This panel closes the back of a control cabinet; 60 are needed a year. The frame's opening is 620 mm wide and 584 mm high. All four sides have a slot 8.2 mm wide and 12.2 mm deep, and a rubber strip added from inside fills what the panel leaves of it. Positions are from the opening's centre, seen from outside. A split cable entry, 98 × 58 mm, sits 250 left and 248 up; its standard cut-out is 65 × 36 mm, with M4 screws at 83 × 32 mm. Inside, an upright wiring duct is held by M4 screws 250 left, at heights of −245, −45 and +155, and must be mountable from inside alone. The panel carries only the duct and five cables, two of them 220 V motor cables, in a dusty workshop. It must be earthed, by a wire to a bare M5 stud on its inside, 200 left and 145 down.

The load is small, so this is a flat sheet held by its edges. I make it 636 × 600 mm, which puts 8 mm into each slot and leaves 4.2 mm to the slot's floor for cutting tolerance and for sliding it in. DC01 of 1.52 mm leaves 6.7 mm of slot for the rubber strip.

Everything in the sheet itself is a cut-out, so one laser program makes it with no tooling, and powder coating protects it. Paint and rubber insulate the panel from the frame, so the M5 earth stud is welded to the inside before coating and masked to stay bare. It is a bought piece and isn't in the model below. The entry gets its 65 × 36 mm window and four 4.5 mm holes. The duct must go on from inside, so its three holes are 5.4 mm, the size for pressed-in M4 nuts; nobody has to hold a nut behind the wall. The entry's frame stays 11 mm from the side of the opening and 15 mm from its top, clear of the slots.

The model, in CadQuery:

```python
"""Rear panel."""

import cadquery as cq

CLEARANCE = {3: 3.4, 4: 4.5, 5: 5.5, 6: 6.6, 8: 9}
CLINCH = {3: (4.2, 6.3, 1.5), 4: (5.4, 7.9, 2)}  # self-clinching nuts: hole, body, height
PROFILE = 40
HALF = PROFILE / 2
CABINET_W = 700
FRAME_TOP = 734
LOW_RAIL_Z = 90
TOP_RAIL_Z = FRAME_TOP - HALF
RAIL_L = CABINET_W - 2 * PROFILE
OPENING_H = TOP_RAIL_Z - LOW_RAIL_Z - PROFILE
SHEET, PANEL_GRIP = 1.52, 8
ENTRY_AT = (-250, 248)
ENTRY_CUT, ENTRY_SCREWS = (65, 36), (83, 32)  # cut-out of an industrial connector B10; the cables' plugs pass it
RISER_Y = -45
DIN_SCREW_XS = (-200, 0, 200)

panel = (
    cq.Workplane("XY")
    .rect(RAIL_L + 2 * PANEL_GRIP, OPENING_H + 2 * PANEL_GRIP)
    .extrude(-SHEET)
    .faces(">Z")
    .workplane(origin=(*ENTRY_AT, 0))
    .rect(*ENTRY_CUT)
    .cutThruAll()
    .rarray(*ENTRY_SCREWS, 2, 2)
    .hole(CLEARANCE[4])
    .faces(">Z")
    .workplane(origin=(0, 0, 0))
    .pushPoints([(ENTRY_AT[0], RISER_Y + along) for along in DIN_SCREW_XS])
    .hole(CLINCH[4][0])
)

result = panel
```
